- Metal cheek at the front of a pocket knife's handle, left side. It covers the blade's pivot and takes the wear of pocket and hand.
- Datum: x to the butt, y to the back, z from the handle's middle plane; blade pivot at (3.5, −2.9).
- It is fixed to a 304 stainless liner whose outer face is at z = 3. The liner's front is an arc of 21 mm radius with its tip at (−5.7, 0.5); its back and belly edges lie about 9 to 10 mm from y = 0. The edges must finish flush.
- The scale behind it starts at a plane through (27.5, 0), leaning 13° forward toward the back. Both surfaces must run on without a step.
- The pivot is 3.4 mm, of 304 stainless, peened here. Its head must not show after polishing.
- A 3 mm dowel at (24, 5.9) may stand up to 0.49 mm out of the liner and must not touch.
- Room: z up to 7.
- 2,000 a year; wet hands and food.

The pivot's head can vanish only in its own alloy, so the bolster is 304 stainless as well. It is milled from bar: the inner face is flat for soldering, and the crown is an oval that a ball cutter reaches from one side.

The crown rises 3 to 4 mm over the liner along its ridge, with 1.8 mm rounding along back and belly. It is cut from the same oval as the scale, so the two meet level at the slanted joint. The joint's own edge stays sharp, since rounding there would leave a groove.

The pivot's hole opens to 4.4 mm at the surface in a 60° cone, which gives the peened metal something to grip.

Over the dowel, a slot 4 mm wide and 0.6 mm deep is milled in the inner face. It leaves 0.11 mm above the longest dowel and runs out through the rear face, so a small end mill can enter from the side.

The model, in FreeCAD:

```python
"""Left bolster."""

import FreeCAD as App
import Part
from FreeCAD import Vector
from math import radians, sin, tan

SPRING_T, LINER_T, SCALE_T = 3, 1.5, 4
CORE = SPRING_T / 2 + LINER_T
HALF = CORE + SCALE_T
BACK = [(-8, 9.8, 0), (37, 8.9, 200), (63, 11.3, 18), (69, 9, 3), (71.5, 3.4, 2.5)]
BUTT = [(99.5, -1.3, 2.5), (103, 3.6, 2), (110, -1.4, 20), (116.2, -10.3, 5), (112.4, -16.1, 7), (106.3, -18.3, 2)]
BELLY = [(97, -10, 25), (73, -7.3, 100), (37, -10.2, 130), (17, -8.9, 130), (-8, -10.8, 0)]
FRONT_X, FRONT_Y, FRONT_R = -5.7, 0.5, 21  # the bolster's convex front
JOINT_X, JOINT_SLANT = 27.5, 13  # where bolster and scale meet
CROWN_W, EDGE_R = 13.5, 1.8  # half width of the oval that the sides are shaped to, and their rounded edge
PIVOT, PIVOT_D, PIVOT_HEAD = (3.5, -2.9), 3.4, 4.4  # of the bolsters' steel, so that it vanishes in the polish
SCALE_PINS = [(39.5, 0), (91.5, -4.7)]  # pins of the scale behind; here they only place two points of the ridge
SINK_ANGLE = 60
SPRING_PIN = (24, 5.9)
END_ROOM = 0.6
RELIEF_W = 4
RIDGE = [(-9, 0, 3.2), (15, 0, 3.8), (*SCALE_PINS[0], SCALE_T), (60, 1.5, SCALE_T), (*SCALE_PINS[1], SCALE_T), (105, -7.5, 3.9), (118, -11, 3.2)]


def region(points, z):
    """The face inside the points at height z, with each corner's radius."""
    corners = [Vector(x, y, z) for x, y, _ in points]
    rounds = []
    for i, corner in enumerate(corners):
        radius = points[i][2]
        back = (corners[i - 1] - corner).normalize()
        ahead = (corners[(i + 1) % len(corners)] - corner).normalize()
        half_angle = back.getAngle(ahead) / 2
        reach = radius / tan(half_angle)
        middle = corner + (back + ahead).normalize() * (radius / sin(half_angle) - radius)
        rounds.append((corner + back * reach, middle, corner + ahead * reach))
    edges = []
    for i, (start, middle, end) in enumerate(rounds):
        edges.append(Part.makeLine(rounds[i - 1][2], start))
        if points[i][2]:
            edges.append(Part.Arc(start, middle, end).toShape())
    return Part.Face(Part.Wire(edges))


def grip():
    """The left bolster and scale as they are shaped together: an oval crown with rounded edges."""
    ovals = []
    for x, y, height in RIDGE:
        oval = Part.Ellipse(Vector(x, y + CROWN_W, CORE), Vector(x, y, CORE + height), Vector(x, y, CORE))
        ovals.append(Part.Wire(oval.toShape()))
    outline = region(BACK + BUTT + BELLY, CORE).extrude(Vector(0, 0, HALF))
    body = Part.makeLoft(ovals, True, False, False, 8).common(outline)
    crown = max(body.Faces, key=lambda f: f.CenterOfMass.z)
    edges = sorted(crown.Edges, key=lambda e: e.CenterOfMass.x)[1:]  # all but the front one
    return body.makeFillet(EDGE_R, edges)


def face_height(body, at):
    line = Part.makeLine(Vector(*at, 0), Vector(*at, 2 * HALF))
    return max(v.Z for v in line.common(body).Vertexes)


def through_pin(at, d, head, top):
    """A pin with a countersunk head, running on past the face; it cuts its own seat."""
    lip, flare = (head - d) / 2, tan(radians(SINK_ANGLE / 2))
    neck = top - lip / flare
    shank = Part.makeCylinder(d / 2, neck, Vector(*at, 0))
    sink = Part.makeCone(d / 2, head / 2 + flare, top + 1 - neck, Vector(*at, neck))
    return shank.fuse(sink)


def plain_bolster():
    body = grip()
    front = Part.makeCylinder(FRONT_R, 2 * HALF, Vector(FRONT_X + FRONT_R, FRONT_Y, 0))
    scale_side = (
        Part.makeBox(100, 100, 2 * HALF, Vector(0, -50, 0))
        .rotated(Vector(0, 0, 0), Vector(0, 0, 1), JOINT_SLANT)
        .translated(Vector(JOINT_X, 0, 0))
    )
    pin = through_pin(PIVOT, PIVOT_D, PIVOT_HEAD, face_height(body, PIVOT))
    return body.common(front).cut(scale_side).cut(pin)


relief_end = Part.makeCylinder(RELIEF_W / 2, END_ROOM, Vector(*SPRING_PIN, CORE))
relief_run = Part.makeBox(
    JOINT_X - SPRING_PIN[0], RELIEF_W, END_ROOM, Vector(SPRING_PIN[0], SPRING_PIN[1] - RELIEF_W / 2, CORE)
)
relief = relief_end.fuse(relief_run).removeSplitter()

result = plain_bolster().cut(relief)
Part.show(result)
```
